The body of a camera lens. In mm: heights forward from the flange face; angles anticlockwise from the front.

- Mount: flange 59 across, front face at 1.5; five M2 screws, radius 26.8, at 15, 108, 165, 225, 300°.
- Focusing sleeve: 46.6 journal; collar bears at 4.7; 49 gear behind it.
- Washer and thrust ring bear at 6.0.
- Trim ring: 60.7 bore, 5.8 to 6.6.
- Focus ring turns inside: 57.2 across, 58.5 above 11.55. Its scale shows over 60° about 270°.
- Gear shafts: 1.95 journals, radius 26.1, at 120 and 130.55°; gears to 6.4 across.
- Circuit board: radius 24.85 to 29.35, 25 to 98° between the centres of its round ends, front at 4.2; M1.6 screws at radius 26.7, 41 and 98°.
- Guide feet at 0 and 180°: 8.4 wide, to radius 28.7, front at 3.0; M1.6 screws at 26.8, ±2.2.
- Stop screw M1.6, radius 27.5, 208°: 36 N sideways.
- At most 70 across, light, good grip.
- 20,000 a year.

I turn it from 6061 tube, mill the pockets and anodise it clear. One inner web does the bearing work: 1.3 mm thick, from 4.7 to 6.0, with a 46.7 mm bore that gives the journal 0.05 mm all round. Bore and thrust face are cut in one chucking so that they run true.

Behind the web, each neighbour gets a pocket only as deep as it needs, up to height 3.0 for the guide feet, 4.2 for the board, 4.7 for the gears. Three more hollows save weight and leave a 0.8 mm floor. The stop screw's thread runs through solid metal.

Above the web a wall, 0.9 mm thick from 8.1 up, surrounds the focus ring and ends at 11.4, 0.15 mm short of its wider part. A 60° window is cut in it for the scale.

The outside is 63 mm across. Two patches of 0.6 mm deep V grooves give grip, and the faces between them are smooth. The rim starts at 0.4, so it stays off the camera.

The part in CadQuery (millimetres):

```python
"""Barrel."""

import math
import cadquery as cq

FIT = 0.05
TAP = 1.6
MODULE = 0.3
RING_TEETH, PINION_TEETH, WHEEL_TEETH = 162, 12, 20
GEAR_R = MODULE * (RING_TEETH + PINION_TEETH) / 2
COUPLER_AT = 120
GEAR_AT = COUPLER_AT + 2 * math.degrees(math.asin(MODULE * (PINION_TEETH + WHEEL_TEETH) / 4 / GEAR_R))
JOURNAL_D = 2
GEAR_POCKET_W = 6.8
FLANGE_R = 29.5
FLANGE_T = 1.5
MOUNT_SCREWS = (15, 108, 165, 225, 300)
MOUNT_SCREW_R = 26.8
MOUNT_TAP = 2
BARREL_R, BAND_R, STEP_R, UPPER_R, UPPER_BORE = 31.5, 30.85, 30.3, 29.8, 28.9
BAND_Z, TRIM_TOP, STEP_TOP, SILL_Z, BARREL_TOP = (0.4, 5.8), 6.6, 7.6, 7.9, 11.4
GRIP_TEETH = 208
SERRATION = 0.6
SMOOTH_ARC, RAMP_R = 74, 3
INDEX_AT, INDEX_W, INDEX_DEEP, WINDOW_ARC, WINDOW_BEVEL = 270, 1, 0.3, 60, 0.25
WEB_Z, WEB_BORE, GEAR_ROOM_R = (4.7, 6), 23.35, 24.8
STOP_AT, STOP_R, HOLLOWS, HOLLOW_FLOOR = 208, 27.5, ((146, 156), (234, 291), (309, 342)), 5.2  # stop screw; pockets that save weight
BARREL = [(FLANGE_R + FIT, BAND_Z[0]), (30.4, BAND_Z[0]), (BARREL_R, 1.1), (BARREL_R, 5.3), (30.8, BAND_Z[1]), (STEP_R, BAND_Z[1]), (STEP_R, STEP_TOP),
          (UPPER_R, 8.1), (UPPER_R, BARREL_TOP - 0.3), (UPPER_R - 0.3, BARREL_TOP), (UPPER_BORE, BARREL_TOP), (UPPER_BORE, WEB_Z[1]),
          (WEB_BORE, WEB_Z[1]), (WEB_BORE, WEB_Z[0]), (GEAR_ROOM_R, WEB_Z[0]), (GEAR_ROOM_R, FLANGE_T), (FLANGE_R + FIT, FLANGE_T)]
KEY_T = 0.5
KEY_Z = (2.5, 8.4)
KEY_SCREW = (26.8, 2.2)
KEY_POCKET_X, KEY_POCKET_W, KEY_POCKET_R = 29, 9, 1.6
BOARD_R = 27.1
BOARD_ARC = (25, 98)
BOARD_Z = (3.4, 4.2)
BOARD_SCREWS = (41, 98)
BOARD_POCKET_W = 4.8
CONTACT_R = 26.7


def polar(r, angle):
    return r * math.cos(math.radians(angle)), r * math.sin(math.radians(angle))


def level(z):
    return cq.Workplane("XY", origin=(0, 0, z))


def holes(places, d, z0, z1):
    return level(z0).pushPoints(places).circle(d / 2).extrude(z1 - z0)


def arc_slot(r, angles, width, z0, z1):
    start, end = angles
    middle = (start + end) / 2
    inner, outer = r - width / 2, r + width / 2

    def tip(angle, side):
        x, y = polar(r, angle)
        dx, dy = polar(width / 2, angle + side * 90)
        return x + dx, y + dy

    return (
        level(z0)
        .moveTo(*polar(inner, start))
        .threePointArc(polar(inner, middle), polar(inner, end))
        .threePointArc(tip(end, 1), polar(outer, end))
        .threePointArc(polar(outer, middle), polar(outer, start))
        .threePointArc(tip(start, -1), polar(inner, start))
        .close()
        .extrude(z1 - z0)
    )


def serration(r, teeth, z0, z1):
    """What straight V grooves take from a round face."""
    points = [polar(r - SERRATION if i % 2 else r + 0.2, 180 * i / teeth) for i in range(2 * teeth)]
    return level(z0).circle(r + 1).polyline(points).close().extrude(z1 - z0)


MOUNT_HOLES = [polar(MOUNT_SCREW_R, a) for a in MOUNT_SCREWS]
KEY_HOLES = [(KEY_SCREW[0] * sx, KEY_SCREW[1] * sy) for sx in (1, -1) for sy in (1, -1)]
BOARD_HOLES = [polar(CONTACT_R, a) for a in BOARD_SCREWS]
GEAR_XY = polar(GEAR_R, GEAR_AT)
COUPLER_XY = polar(GEAR_R, COUPLER_AT)
STOP_XY = polar(STOP_R, STOP_AT)
INDEX_XY = polar(STEP_R + INDEX_W / 2 - INDEX_DEEP, INDEX_AT)
WINDOW_EDGES = [[polar(UPPER_BORE - 3, a), polar(UPPER_R - WINDOW_BEVEL, a), polar(UPPER_R + 1, a + side * math.degrees((1 + WINDOW_BEVEL) / UPPER_R))]
                for side in (-1, 1) for a in [INDEX_AT + side * WINDOW_ARC / 2]]
SMOOTH_ARCS = [(a - SMOOTH_ARC / 2, a + SMOOTH_ARC / 2) for a in (INDEX_AT, INDEX_AT - 180)]

barrel = cq.Workplane("XZ").polyline(BARREL).close().revolve(360, (0, 0, 0), (0, 1, 0))
barrel = barrel.cut(serration(BARREL_R, GRIP_TEETH, *BAND_Z))
for arc in SMOOTH_ARCS:
    barrel = barrel.cut(arc_slot(BAND_R + RAMP_R, arc, 2 * RAMP_R, *BAND_Z))

# scale window
window = (
    level(SILL_Z)
    .polyline([*WINDOW_EDGES[0], polar(2 * UPPER_R, INDEX_AT), *WINDOW_EDGES[1][::-1]])
    .close()
    .extrude(BARREL_TOP)
)
barrel = barrel.cut(window).cut(holes([INDEX_XY], INDEX_W, TRIM_TOP, SILL_Z))

barrel = barrel.cut(arc_slot(BOARD_R, BOARD_ARC, BOARD_POCKET_W, FLANGE_T, BOARD_Z[1]))
for arc in HOLLOWS:
    barrel = barrel.cut(arc_slot(BOARD_R, arc, BOARD_POCKET_W, FLANGE_T, HOLLOW_FLOOR))
barrel = barrel.cut(arc_slot(GEAR_R, (COUPLER_AT, GEAR_AT), GEAR_POCKET_W, FLANGE_T, WEB_Z[0]))

# pockets of both keys
key_pockets = (
    level(FLANGE_T)
    .rect(2 * KEY_POCKET_X, KEY_POCKET_W)
    .extrude(KEY_Z[0] + KEY_T - FLANGE_T)
    .edges("|Z")
    .fillet(KEY_POCKET_R)
)
barrel = (
    barrel.cut(key_pockets)
    .cut(holes(MOUNT_HOLES, MOUNT_TAP, 0, WEB_Z[1]))
    .cut(holes([*KEY_HOLES, *BOARD_HOLES, STOP_XY], TAP, 0, WEB_Z[1]))
    .cut(holes([GEAR_XY, COUPLER_XY], JOURNAL_D, 0, WEB_Z[1]))
)

result = barrel
```
